Four rubber combs sweep litter into our beach robot. Each lies flat on one face of a 40 mm square tube and has to be clamped there along its whole length; you design the clamp. That makes 240 a year.

Measure from the comb's middle. The comb is 830 mm long and 12 mm thick. The tube has seven M6 threads on the middle of its face, at 0, ±130, ±260 and ±390 mm. The face is flat for 16 mm to either side of that line. The 35 fingers reach 120 mm from the line, and each folds at a force of about 6 N at its tip, which tries to peel the comb off the tube.

Combs wear and are changed on site. The rotor runs in wet, salty sand.

Rubber held only by seven screw heads would tear at the holes, so a strip spreads the clamping over all 830 mm. It is laser cut from stainless 304, because sand would soon strip a coating here.

It is 25 mm wide, which keeps its edges within the tube's flat. The rubber is then squeezed against firm steel and not over a rounded corner.

Peeling sets the thickness. All fingers together give 35 × 6 N × 107 mm = 22 N m about the strip's edge. On a lever of 12.5 mm that lifts the strip with 1.8 kN, or 2.2 N/mm. Between screws 130 mm apart this bends it with about 3.7 N m. At the 6.6 mm holes, 3 mm sheet sees about 133 MPa. At 2 mm it would see about 300 MPa and yield.

The part in build123d (millimetres):

```python
"""Comb strip."""

from functools import cache
from build123d import *

CLEAR = {3: 3.4, 4: 4.5, 5: 5.5, 6: 6.6, 8: 9, 10: 11, 12: 13.5}  # ISO 273
COMB_SCREW_X = [130 * k - 390 for k in range(7)]
TINE = 14
TINE_PITCH = 24
TINES = 35


def circles(points, d, mode=Mode.SUBTRACT):
    with Locations(*points):
        Circle(d / 2, mode=mode)


COMB_WIDTH = (TINES - 1) * TINE_PITCH + TINE


@cache
def make_comb_strip():
    with BuildPart() as strip:
        with BuildSketch():
            RectangleRounded(COMB_WIDTH, 25, 3)
            circles([(x, 0) for x in COMB_SCREW_X], CLEAR[6])
        extrude(amount=3)
    return strip.part


result = make_comb_strip()
```
